Each end of a 570 mm long, 44.4 mm square aluminium channel must be closed and fixed to a rack post, with the channel's back flat against the post. The channel offers two 2.3 mm screw bores, 19 mm each side of its centreline and at half depth, for 2.9 mm thread-forming screws. The channel is earthed, and these screws must also earth whatever closes its ends. The post has a row of M6 holes spaced 15.875, 15.875 and 12.7 mm, repeating, and the strip must fit from any starting hole. A plug pulled from the nearest socket puts up to 49 N on one end, away from the post. Up to 65 mm is free beyond each end. Of the 100,000 needed a year, half must also hold a bought cord bush at the centre, which asks for a 15.9 mm hole with flats 14 mm apart.

One piece of 1.5 mm DC01 steel with a single bend does both jobs: a plate over the channel's end and a 25 mm ear level with its back. Stamping and powder coating suit the number. The cord version uses the same die with one more punch, cut to 16 x 14.1 mm to leave room for the coat.

The coat insulates: under the screw heads it would leave the bracket with no sure earth, and a chafed core could make it live. So flanged silicone plugs in the screw holes keep the powder off a round of 6 mm about each on the outer face, where the 5.5 mm heads sit. A head can sit 0.15 mm off centre in its 3.2 mm hole and still clear the coat by 0.1 mm. It clamps on bare steel, and its thread bites into the channel's metal.

The slots are 14.5 x 7 mm. With an M6 screw each gives 4.25 mm either way, so the pair accepts holes 590.5 to 607.5 mm apart. The row always offers 593.7 or 606.4 mm. There are three slots at 15.875 mm pitch, so the strip can also stand to one side of the hole row.

With the screw at the slot's outer end, 49 N x 17 mm on a 44.4 x 1.5 mm section gives about 50 MPa, well below yield. The bend's inner radius equals the sheet, and the slots start 4.25 mm beyond it. Free corners are rounded to 2.5 mm.

The part in FreeCAD (millimetres):

```python
"""End bracket."""

import FreeCAD as App
import Part
from FreeCAD import Vector

SIDE = 44.4
PORT_Y = 19
SHEET, BEND_R, EAR, CORNER_R = 1.5, 1.5, 25, 2.5
SLOT_X, SLOT_L, SLOT_W, SLOT_PITCH = 14.5, 14.5, 7, 15.875
SCREW_HOLE = 3.2  # masked from the powder, with a round of 6 on the outer face, so that the screws earth the bracket
BUSH_HOLE, BUSH_FLATS = 16, 14.1  # the bush's mounting hole of 15.9 x 14, before coating
cord = False


def edges_at(shape, midpoints):
    return [e for e in shape.Edges if any(e.CenterOfMass.distanceToPoint(p) < 1e-4 for p in midpoints)]


def slot(x, y):
    a, r = (SLOT_L - SLOT_W) / 2, SLOT_W / 2
    z = SIDE - SHEET
    wire = Part.Wire([
        Part.LineSegment(Vector(x - a, y - r, z), Vector(x + a, y - r, z)).toShape(),
        Part.Arc(Vector(x + a, y - r, z), Vector(x + a + r, y, z), Vector(x + a, y + r, z)).toShape(),
        Part.LineSegment(Vector(x + a, y + r, z), Vector(x - a, y + r, z)).toShape(),
        Part.Arc(Vector(x - a, y + r, z), Vector(x - a - r, y, z), Vector(x - a, y - r, z)).toShape(),
    ])
    return Part.Face(wire).extrude(Vector(0, 0, SHEET))


profile = [(0, 0), (SHEET, 0), (SHEET, SIDE - SHEET), (EAR, SIDE - SHEET), (EAR, SIDE), (0, SIDE), (0, 0)]
bracket = Part.Face(Part.makePolygon([Vector(x, -SIDE / 2, z) for x, z in profile])).extrude(Vector(0, SIDE, 0))
bracket = bracket.makeFillet(BEND_R, edges_at(bracket, [Vector(SHEET, 0, SIDE - SHEET)]))
bracket = bracket.makeFillet(BEND_R + SHEET, edges_at(bracket, [Vector(0, 0, SIDE)]))
corners = []
for y in (-SIDE / 2, SIDE / 2):
    corners += [Vector(SHEET / 2, y, 0), Vector(EAR, y, SIDE - SHEET / 2)]
bracket = bracket.makeFillet(CORNER_R, edges_at(bracket, corners))

for y in (-SLOT_PITCH, 0, SLOT_PITCH):
    bracket = bracket.cut(slot(SLOT_X, y))

if cord:
    bush = Part.makeCylinder(BUSH_HOLE / 2, SHEET, Vector(0, 0, SIDE / 2), Vector(1, 0, 0))
    flats = Part.makeBox(SHEET, BUSH_FLATS, BUSH_HOLE, Vector(0, -BUSH_FLATS / 2, (SIDE - BUSH_HOLE) / 2))
    bracket = bracket.cut(bush.common(flats))

for y in (-PORT_Y, PORT_Y):
    bracket = bracket.cut(Part.makeCylinder(SCREW_HOLE / 2, SHEET, Vector(0, y, SIDE / 2), Vector(1, 0, 0)))

result = bracket
Part.show(result)
```
